- Rear wall of a syringe injector's housing; carries its circuit board and two sockets.
- Datum: top of the floor plate, on the centreline under the housing's front; x right, y rear, z up; mm.
- Opening to close: x ±22, up to z 125, upper right corner rounded to 2 mm, outer face at y 118.
- Floor plate: M3 screws come up through it at (±12, 105).
- Board: 40 x 86, on 6 mm standoffs inside, holes at x ±16, z 18 and 96.
- Sockets above the board: a barrel socket of 8 mm thread with a 13 mm nut, and a snap-in USB type B that needs 14.2 x 13.2.
- Plugs are pushed in by hand with about 20 N.
- Indoors, occasional solvent splash.
- 200 a year.

One sheet with one bend can be both wall and foot: 2 mm DC01, laser-cut, folded, tumbled and powder-coated. The foot turns inwards, 19 long, and has two clinch nuts, so the screws from below need no spanner inside the box. Board and sockets are fitted on the bench first, and the wall then slides in as a unit.

It is 43 wide and ends at z 124. That leaves 0.5 at each side and 1 above for coating and bending tolerance. But at the opening's rounded corner a square corner would have only 0.2, which coating and bending can use up. So the wall's upper corners are rounded to 2 mm, and the gap is nowhere under 0.5.

The board reaches z 100, so both sockets sit over it at z 112, the barrel at x -11 and the USB at x 10. There the nut and the USB's flange keep clear of each other. A 20 N push so high up bends the wall: at the lower standoff holes 34.6 mm of width is left, and the stress is about 80 MPa. It also bends the foot, which only its screws hold down: at the nut holes the same width is left, the lever is 111 mm, and the stress is about 96 MPa. DC01 yields at 140 MPa or more. The sockets give roughly 2 mm, 1.5 from the wall and 0.5 from the foot, which I accept.

CAD program (build123d, mm):

```python
"""Injector back."""

from build123d import *

UP = (0, 0, 1)
RIGHT = (1, 0, 0)
BACK = (0, 1, 0)
SIDES = (-1, 1)
CUT = Mode.SUBTRACT
CLINCH = {3: (4.2, 6.3, 1.5), 4: (5.4, 7.9, 2), 5: (6.4, 8.7, 2)}  # shank, body, height
STANDOFF_D = {3: 4.2, 4: 7.1}
DRILL_POINT = 0.3  # height of a 118 degree point over its diameter
DEPTH = 490
REAR_Y = DEPTH / 2
USB_CUT = (14.2, 13.2)
JACK_D = 8
CASE_W, CASE_D, CASE_H, CASE_T = 48, 118, 127, 2
INNER_HALF = CASE_W / 2 - CASE_T
BACK_T, BACK_FLANGE, BACK_SCREWS = 2, 19, [(s * 12, 105) for s in SIDES]
DRIVER_Z = 57
DRIVER_HOLES = [(x, z) for x in (-16, 16) for z in (-39, 39)]
INJECTOR_JACK, INJECTOR_USB = (-11, 112), (10, 112)


def at(point, way=UP, across=None):
    """A place whose z points along way."""
    return Location(Plane(origin=point, z_dir=way, x_dir=across))


def about(size, centre=0):
    return (centre - size / 2, centre + size / 2)


def block(x, y, z, mode=Mode.ADD):
    with Locations((x[0], y[0], z[0])):
        Box(x[1] - x[0], y[1] - y[0], z[1] - z[0], align=Align.MIN, mode=mode)


def holes(points, way, d, depth, lead=0, point=False):
    """Holes into a face that looks along way, with a lead-in chamfer and the drill's point if asked."""
    rim = [(0, 0), *([(d / 2 + lead, 0), (d / 2, -lead)] if lead else [(d / 2, 0)]), (d / 2, -depth), (0, -depth - DRILL_POINT * d * point)]
    drill = Solid.revolve(Face(Wire.make_polygon([(r, 0, z) for r, z in rim])), 360, Axis.Z)
    with Locations(*[at(p, way) for p in points]):
        add(drill, mode=CUT)


def folded(line, t, x):
    """Sheet of thickness t along a middle line of (y, z) corners, bent to an inner radius of t, between two x."""
    with BuildSketch(Plane.YZ.offset(x[0])) as section:
        with BuildLine():
            FilletPolyline(*line, radius=1.5 * t)
        trace(line_width=t)
    extrude(section.sketch, x[1] - x[0], dir=RIGHT)


def rear_face(points, origin=(0, 0), y=REAR_Y):
    return [(origin[0] + x, y, origin[1] + z) for x, z in points]


def level(points, z, origin=(0, 0)):
    return [(origin[0] + x, origin[1] + y, z) for x, y in points]


y = CASE_D - BACK_T / 2
with BuildPart() as back:
    folded([(CASE_D - BACK_FLANGE, BACK_T / 2), (y, BACK_T / 2), (y, CASE_H - CASE_T - 1)], BACK_T, about(2 * INNER_HALF - 1))
    fillet(back.edges().filter_by(Axis.Y).group_by(Axis.Z)[-1], CASE_T)  # the upper corners clear the opening's rounded one
    holes(level(BACK_SCREWS, BACK_T), UP, CLINCH[3][0], BACK_T)
    holes(rear_face(DRIVER_HOLES, (0, DRIVER_Z), CASE_D), BACK, STANDOFF_D[3], BACK_T)
    holes(rear_face([INJECTOR_JACK], y=CASE_D), BACK, JACK_D + 0.2, BACK_T)
    block(about(USB_CUT[0], INJECTOR_USB[0]), about(BACK_T, y), about(USB_CUT[1], INJECTOR_USB[1]), CUT)

result = back.part
```
